In a short circuit, a coil of 8.5 turns must snatch this plunger down and drive a plastic striker that opens the breaker. Heights are from the top face of the fixed core below it.

- It must stay put at 100 A and move at 140 A (r.m.s.).
- Stroke 3 mm, ending on the core's ring face, 4.9 mm outside and 3 mm inside.
- It slides in a plastic bore, 5.24 mm wide at 3 mm height and 5.03 mm at the closed end, 13 mm up. At rest it touches that end.
- The return spring is 2.7 mm outside and starts 2.5 mm below the core's face. At rest its upper end is at 5.5 mm and it pushes with 1.74 N. It may be pressed to 5 mm length.
- The striker's 1.6 mm rod ends at 9.5 mm and must stay fixed in the plunger.
- Make 3,000,000 a year.

The trip current depends on the balance of magnet and spring, so I start with the pole face. At 120 A the coil gives 120 × √2 × 8.5 = 1,440 ampere-turns, or about 0.6 T across 3 mm. On a ring of 4.9 by 3 mm, 11.8 mm², that pulls 0.6² × 11.8 × 10⁻⁶/(2 × 4π × 10⁻⁷) = 1.7 N, level with the spring. The real trip point is to be tested.

The piece is cold formed from soft C10C wire, which is magnetic and ductile, and zinc plated. The diameter of 4.9 mm leaves 0.13 mm in the tightest part of the bore, and the 10 mm length fills the space between rest gap and closed end.

A 3 mm cup, 2.5 mm deep, and the room in the core leave the spring 5 mm. Beyond the cup, a blind 1.56 mm hole grips 4 mm of the rod by a 0.04 mm press fit.

CAD program (OpenSCAD, mm):

```openscad
// Armature. z = 0 is its lower face, which at rest is 3 mm above the core's top face.

$fn = 96;

tight = 0.04;  // press fit on the diameter
iron_d = 4.9;
armature_l = 10;
cup_d = 3;
cup = 2.5;
striker_d = 1.6;
striker_grip = 4;
chamfer = 0.3;

module armature_section() {
    r = iron_d / 2;
    hole = (striker_d - tight) / 2;
    floor_z = cup + striker_grip;
    polygon([
        [0, floor_z],
        [hole, floor_z],
        [hole, cup],
        [cup_d / 2, cup],
        [cup_d / 2, 0],
        [r, 0],
        [r, armature_l - chamfer],
        [r - chamfer, armature_l],
        [0, armature_l]
    ]);
}

rotate_extrude() armature_section();
```
